A screen and its 24 V wiring sit in a box at the top of a free-standing machine, with its middle 1.2 m above the floor. One side of the box needs a cover with no openings.

- The frame's face is flat, 320 mm deep and 362 high, and other covers meet it at all four edges.
- M4 nuts can sit anywhere in slots 10 mm inside the top, bottom and front edges, and 20 mm inside the rear edge.
- Every gram up here makes the machine easier to tip: 0.6 kg at most.
- It is taken off for service and seen from close by.
- No voltage above 24 V lies behind it.
- One per machine, 20 a year.

Height decides the material. In 1.5 mm aluminium 5052 this cover weighs 0.46 kg; in 1.2 mm steel it would be about 1.1 kg and miss the limit. With only 24 V behind it, it needs no earth stud, so nothing calls for steel.

It is a flat laser-cut sheet with a cream powder coat. With no bends there is no tooling, and it lies against the frame all round.

The size is 319 × 361 mm, which leaves half a millimetre to the frame's outline for the neighbouring covers. Eight 4.5 mm holes sit at the corners and the middles of the sides, so no edge runs free for more than 171 mm between screws. The rear column is 20 mm inside the frame's edge and the front one 10, to meet the two slots.

CAD program (OpenSCAD, mm):

```openscad
// Head left panel.

$fn = 96;

CLEAR_M4 = 4.5;  // clearance hole, ISO 273
BAR = 20;
POST = 40;
HEAD_D = 320;
HEAD_H = 362;
HEAD_SHEET = 1.5;
SEAM = 0.5;  // each panel ends a seam short of the frame's edge
PANEL_R = 1.5;
eps = 0.1;

// Corners and mid-sides of an upright panel.
function edge_screws(left, right, height) =
    let (rows = (height - BAR) / 2)
    [for (u = [left, 0, right], v = [-rows, 0, rows]) if (u != 0 || v != 0) [u, v]];

HEAD_SIDE_SCREWS = edge_screws((BAR - HEAD_D) / 2, (HEAD_D - POST) / 2, HEAD_H);

// A panel on a face of the frame, with its screw holes.
module panel(width, height, screws, sheet) {
    difference() {
        linear_extrude(sheet)
            offset(r = PANEL_R)
                square([width - 2 * SEAM - 2 * PANEL_R, height - 2 * SEAM - 2 * PANEL_R], center = true);
        for (p = screws)
            translate([p[0], p[1], -eps])
                cylinder(d = CLEAR_M4, h = sheet + 2 * eps);
    }
}

panel(HEAD_D, HEAD_H, HEAD_SIDE_SCREWS, HEAD_SHEET);
```
